- One of three legs that hold a 525 mm honey drum above the floor, so that a bucket fits under it.
- Datum: the floor, and a vertical plane 268 mm from the drum's axis, against which the leg is drawn.
- Two M6 studs point straight outward through this plane, 339.3 and 947.5 mm above the floor. The leg seats on a 10 mm hexagon nut at the upper one and an 18 mm washer at the lower one. Nuts go on from outside.
- The drum's curled rim overhangs the plane from 957 mm upward.
- Below, the leg is welded to a foot plate 1.9 mm thick and 40 mm wide, which reaches from 86 to 121 mm outside the plane.
- Worst load at the foot, when the machine is screwed down and cranked hard: 450 N upward and 50 N inward.
- Wet floors, honey, washing. 4,500 a year.

The leg has to run straight past both studs and then reach about 89 mm outward to its foot. A channel pressed from 1.52 mm stainless 304 does this in one piece: 35 mm wide, 16 mm deep, open outward. Its flat web lies on the two seats, and the nuts sit inside the channel where a socket reaches them.

The knee lies at 276 mm, below the lower stud, so both holes are in the straight part. It turns by 18 degrees with a 60 mm radius, gentle enough to press together with the channel.

The worst section is just above the knee. The foot's load acts about 99 mm out: 450 x 99 - 50 x 276 = 31 Nm. The channel's section modulus is 200 mm³, which gives about 155 MPa, below the yield of 304.

The top ends at 956.5 mm, just under the rim, with its outer corner bevelled. The 6.6 mm holes leave play for the welded studs.

The part in CadQuery (millimetres):

```python
"""Leg. A channel, open toward +x."""

from math import cos, radians, sin, tan
import cadquery as cq

MEDIUM = 1.52
HEAVY = 1.9
M6_HOLE = 6.6
DRUM_Z = 342
STUD_WIRE = 5.4
HOOP_Z, HOOP_H = 938, 19
LEG_W, LEG_DEPTH, LEG_CORNER, LEG_TOP, LEG_CHAMFER = 35, 16, 3, 956.5, 11
KNEE_Z, KNEE_R, SPLAY = 276, 60, 18
STAY_Z = DRUM_Z - STUD_WIRE / 2
LEG_BOLT_ZS = (STAY_Z, HOOP_Z + HOOP_H / 2)


def slope(angle):
    return tan(radians(angle))


def leg_path():
    """The back of the web, run on past both ends."""
    t = KNEE_R * slope(SPLAY / 2)  # from the knee's corner to the ends of its arc
    return (
        cq.Workplane("XZ")
        .moveTo(0, LEG_TOP + 20)
        .lineTo(0, KNEE_Z + t)
        .tangentArcPoint((t * sin(radians(SPLAY)), KNEE_Z - t * cos(radians(SPLAY))), relative=False)
        .lineTo((KNEE_Z + 30) * slope(SPLAY), -30)
        .wire()
    )


outer = LEG_W / 2
inner = outer - MEDIUM
bend = LEG_CORNER + MEDIUM

leg = (
    cq.Workplane("XY", origin=(0, 0, LEG_TOP + 20))
    .moveTo(LEG_DEPTH, outer)
    .lineTo(bend, outer)
    .tangentArcPoint((0, outer - bend), relative=False)
    .lineTo(0, bend - outer)
    .tangentArcPoint((bend, -outer), relative=False)
    .lineTo(LEG_DEPTH, -outer)
    .lineTo(LEG_DEPTH, -inner)
    .lineTo(bend, -inner)
    .tangentArcPoint((MEDIUM, bend - outer), relative=False)
    .lineTo(MEDIUM, outer - bend)
    .tangentArcPoint((bend, inner), relative=False)
    .lineTo(LEG_DEPTH, inner)
    .close()
    .sweep(leg_path())
)

# Level foot and top, with the top's front corner cut at 45 degrees
trim = (
    cq.Workplane("XZ")
    .polyline([
        (-LEG_DEPTH, HEAVY),
        (LEG_DEPTH - LEG_CHAMFER + LEG_TOP - HEAVY, HEAVY),
        (LEG_DEPTH - LEG_CHAMFER, LEG_TOP),
        (-LEG_DEPTH, LEG_TOP),
    ])
    .close()
    .extrude(LEG_W, both=True)
)
bolt_holes = (
    cq.Workplane("YZ")
    .pushPoints([(0, z) for z in LEG_BOLT_ZS])
    .circle(M6_HOLE / 2)
    .extrude(LEG_DEPTH / 2, both=True)
)

result = leg.intersect(trim).cut(bolt_holes)
```
